- Holds a battery socket and a lamp at the front corner of a drone's battery bay.
- Datum: middle of the bay floor's top, x to the nose; packs go in from -y.
- Floor: edge at y = -140, with screw holes at (143, -128) and (158, -128).
- Roof lip: outer face at y = -127.4, with M3 nuts at x = 144 and 158, z = 88.
- Pack trays slide out between x = 32 and 128.
- XT90 socket: 20 long, 10 thick, 21 high, its mouth at (135, -151, 39) facing -x. Two solder cups, 6 round and 11 apart, one above the other, stick out 7 behind it. Two 8 AWG leads are soldered across them, toward the bay, before it goes in.
- Lamp: a 44.8 mm lens over a 26 x 14 mm light board with two thin wires, shining 30° from straight ahead toward -y.
- Load: plugging and unplugging by hand at every flight.
- Rain and sun; 50 a year.

Plugging pushes and pulls on this part at every flight, so it is held at two heights. A foot inside the floor's edge takes two screws from below. A tongue rises to the roof lip, where two long M3 screws pass through 8 mm bosses that bridge the 12.6 mm between the floor's edge plane and the lip.

The socket already has thick leads on it and can't be threaded through a hole. Its pocket is therefore open toward the bay: the socket is laid in sideways and glued, and the leads leave the same way. More room is hollowed out behind it for the solder cups and the lamp's wires. The body starts at x = 135, clear of the trays.

The lamp is a 50 mm round set into the outer corner at its angle. A 45 mm recess takes the lens, a 41 mm one the light board, and a 12 mm hole leads the wires back.

Pockets from one side and a round at 30° would make a mould costly at 50 a year. Printed in PA12 powder, they cost nothing extra.

The model, in CadQuery:

```python
"""Front corner housing."""

from math import cos, radians, sin
import cadquery as cq

CLEAR = {3: 3.4, 4: 4.5}                    # clearance holes
PILOT_D = 2.3                               # for 2.9 thread-forming screws
BOND = 0.1                                  # room for glue at the socket's flat side
BAY_T = 1.2
HOOD_Y = 125
FLOOR_Y = 140
PLUG_AT = (135, -151, 39)
XT90 = (20, 10, 21)
CUP_D = 6
LAMP_AT, LAMP_BEARING, LAMP_D, LAMP_DEPTH, LAMP_SEAT = (201, -168, 37), -30, 50, 14, 6
CORNER_FEET, CORNER_HEADS, CORNER_HEAD_Z = [(143, -128), (158, -128)], (144, 158), 88


def polar(r, angle):
    return r * cos(radians(angle)), r * sin(radians(angle))


def span(size, middle=0):
    return middle - size / 2, middle + size / 2


def pad(x, y, z, r=0):
    """A block between these limits, with its edges along Y rounded."""
    block = (
        cq.Workplane("XY")
        .box(x[1] - x[0], y[1] - y[0], z[1] - z[0], centered=False)
        .translate((x[0], y[0], z[0]))
    )
    return block.edges("|Y").fillet(r) if r else block


LIP_Y = HOOD_Y + 2 * BAY_T
LAMP = cq.Plane(
    origin=LAMP_AT,
    xDir=(*polar(1, LAMP_BEARING + 90), 0),
    normal=(*polar(1, LAMP_BEARING), 0),
)

x, y, z = PLUG_AT
heads = [(head, CORNER_HEAD_Z) for head in CORNER_HEADS]

part = (
    pad((x, 190), (-163, -FLOOR_Y), (0, 60), 4)
    .union(pad((x + 2, 176), (-FLOOR_Y - 2.5, -FLOOR_Y), (50, 110), 3))
    .union(pad((x + 2, 165), (-FLOOR_Y, -122), (0, 10)))
    .union(cq.Workplane(LAMP).circle(LAMP_D / 2).extrude(-LAMP_DEPTH))
    .union(cq.Workplane(LAMP).circle(30 / 2).extrude(-26))
    .cut(cq.Workplane(LAMP).circle((LAMP_D - 5) / 2).extrude(-2))
    .cut(cq.Workplane(LAMP).circle((LAMP_D - 9) / 2).extrude(-LAMP_SEAT))
    .cut(cq.Workplane(LAMP).circle(12 / 2).extrude(-30))
)

part = (
    part
    .cut(pad((x + XT90[0] + 2, 184), (-160, -FLOOR_Y), (14, 52), 3))
    .cut(pad((x + 3, x + XT90[0] - 1), (-160, -FLOOR_Y), (13, 25), 3))
    # open to the bay: the socket is laid in with its leads on
    .cut(pad((x, x + XT90[0]), (y - XT90[1] / 2 - BOND, -FLOOR_Y), span(XT90[2] + 0.3, z)))
    .cut(pad((x, x + XT90[0] + 3), (y - CUP_D / 2 - 0.5, -FLOOR_Y), span(XT90[2] - 2.5, z)))
)

part = (
    part
    .cut(cq.Workplane("XY").pushPoints(CORNER_FEET).circle(PILOT_D / 2).extrude(10))
    .union(
        cq.Workplane("XZ", origin=(0, -FLOOR_Y, 0))
        .pushPoints(heads).circle(8 / 2).extrude(-(FLOOR_Y - LIP_Y))
    )
    .cut(
        cq.Workplane("XZ", origin=(0, -LIP_Y, 0))
        .pushPoints(heads).circle(CLEAR[3] / 2).extrude(20)
    )
)

result = part
```
